In a robot's elbow, this hub carries torque from a reducer's flexing cup to the inner ring of the output bearing. It peaks at 56 N m, either way. Heights are from the bearing's upper face, plus toward the cup.

- Cup: its boss rests at +12.2. Boss Ø32, bore Ø16, eight M5 on Ø24. The thin cup bottom round the boss flexes and must not be touched.
- Bearing: bore Ø35, 15 thick, eight M4 threads on Ø45. The M5 lie between the M4.
- Below it the link has a Ø35 socket, 3.3 deep, with a hole for a 4 mm dowel, 11 mm off the axis in line with one M4.
- A shaft seal for Ø60 is pushed on from the cup's side. Its lip runs about 6 mm above the bearing.
- Grease inside.
- 600 a year.

The seal's lip runs on this part, and its threads hold highly tightened screws. Both speak for steel, so it is turned from C45, induction-hardened on the seal land, drilled, tapped, reamed, ground on that land and blackened.

- **Toward the cup:** a Ø16 pilot, 3 long, centres it. A Ø32 boss, 1.2 high, holds the flexing bottom clear of the flange.
- **Cup screws:** M5 threads 9 deep. At about 10 kN each they carry 8 × 10.3 × 0.15 × 12 = 148 N m by friction, against 56.
- **Seal land:** Ø60 with a 30° lead-in, 2 deep and 3.5 long, so that the lip isn't cut. Full diameter begins 7.5 mm above the bearing, beyond the lip. Turning alone doesn't make this land good enough: it leaves a spiral that can pump grease past the lip, and plain C45, at about 200 HB, wears into a groove. So the land is induction-hardened to at least 45 HRC, about 1 mm deep, before any hole is drilled: the screws' counterbores come within 3.75 mm of it, and are still cut in soft steel. After drilling it is plunge-ground to Ra 0.2–0.8 µm, without feed along the axis, so that no spiral is left, and then blackened.
- **Bearing screws:** Ø7.5 counterbores leave 5 mm under the heads and sink them 2 mm below the flange.
- **Spigot:** Ø35, 18 long. It passes the bearing and enters the socket by 3 mm, so one diameter centres all three parts. The dowel's hole is 8 deep.

The model, in FreeCAD:

```python
"""J2 hub. The bearing's upper face lies at z = -33.5, and plus z points toward the cup."""

import FreeCAD as App
import Part
from FreeCAD import Vector
import math

PRESS = 0.02
TRUE_FIT = 0.01  # clearance of the pilots that centre a reducer, in their H6 bores
LEAD_IN = 0.5
PITCH = {3: 0.5, 4: 0.7, 5: 0.8, 6: 1, 8: 1.25}
CLEAR = {3: 3.4, 4: 4.5, 5: 5.5, 6: 6.6, 8: 9}
CAP_HEAD = {3: (5.5, 2.5), 4: (7, 3), 5: (8.5, 4), 6: (10, 5), 8: (13, 6)}  # ISO 4762: head, key
PIN_D = 4
PIN_IN = 8

bearing_bore, bearing_b = 35, 15  # crossed roller bearing, bolted
cup = 21.3
boss, bore, boss_pcd = 32, 16, 24
bearing_z = -33.5
flange_t = 11
out_screw, out_pcd, out_z = 4, 45, -28.5
cup_screw, cup_thread = 5, 9

CUP_SCREWS = 8
CUP_RUNOUT = 1.6
OUT_SCREWS = 8  # by friction they carry 175 N m at J2
HUB_D = 60  # seal land: induction-hardened to at least 45 HRC, about 1 mm deep, before drilling; plunge-ground to Ra 0.2 to 0.8 before blackening
HUB_PILOT_L = 3
HUB_PIN_X = 11
SEAL_ENTRY = (2, 3.5)  # the 30 degree lead-in of DIN 3760 on the end of the land that enters the seal: deep, long


def ring(pcd, count, start=0):
    """Places on a bolt circle."""
    return [(pcd / 2 * math.cos(a), pcd / 2 * math.sin(a)) for a in (math.radians(start + 360 * k / count) for k in range(count))]


def half_section(*corners):
    """Half section of a round piece from (radius, z) corners; a third number chamfers that corner."""
    corner_points = [Vector(c[0], 0, c[1]) for c in corners]
    points = []
    for i, c in enumerate(corners):
        p = corner_points[i]
        if len(c) == 3:
            before = corner_points[i - 1]
            after = corner_points[(i + 1) % len(corners)]
            points.append(p + (before - p).normalize() * c[2])
            points.append(p + (after - p).normalize() * c[2])
        else:
            points.append(p)
    return Part.Face(Part.makePolygon(points + [points[0]]))


def blind(d, depth, runout=4):
    """A blind hole from z = 0 downward: the thread, then so many pitches of the tap drill, and its point."""
    core, end = d - PITCH[d], depth + runout * PITCH[d]
    section = half_section((0, 0), (d / 2, 0), (d / 2, -depth), (core / 2, -depth), (core / 2, -end),
                           (0, -end - core / 2 * math.tan(math.radians(20))))
    return section.revolve(Vector(0, 0, 0), Vector(0, 0, 1), 360)


hub_end = bearing_z - bearing_b - HUB_PILOT_L


def hub_blank():
    """A pilot in the flexspline's boss, the land of the lip seal, and a spigot that passes through the bearing into the link. J2's land enters its seal pilot first."""
    top, seat, pilot, spigot = -cup, bearing_z, (bore - TRUE_FIT) / 2, (bearing_bore - TRUE_FIT) / 2
    r, back, (deep, long) = HUB_D / 2, seat + flange_t, SEAL_ENTRY
    land = [(r - deep, back), (r, back - long), (r, seat, LEAD_IN)]
    section = half_section((0, top + HUB_PILOT_L), (pilot, top + HUB_PILOT_L, LEAD_IN), (pilot, top),
                           (boss / 2, top, 0.3), (boss / 2, back), *land, (spigot, seat),
                           (spigot, hub_end, LEAD_IN), (0, hub_end))
    return section.revolve(Vector(0, 0, 0), Vector(0, 0, 1), 360)


out_counterbore = CAP_HEAD[out_screw][0] + 0.5

hub = hub_blank()

for x, y in ring(out_pcd, OUT_SCREWS):
    hub = hub.cut(Part.makeCylinder(out_counterbore / 2, -cup - out_z, Vector(x, y, out_z)))
    hub = hub.cut(Part.makeCylinder(CLEAR[out_screw] / 2, -cup - hub_end, Vector(x, y, hub_end)))

# Between the output screws.
cup_hole = blind(cup_screw, cup_thread, CUP_RUNOUT)
for x, y in ring(boss_pcd, CUP_SCREWS, 180 / OUT_SCREWS):
    hub = hub.cut(cup_hole.translated(Vector(x, y, -cup)))

hub = hub.cut(Part.makeCylinder((PIN_D - PRESS) / 2, PIN_IN, Vector(HUB_PIN_X, 0, hub_end)))

result = hub
Part.show(result)
```
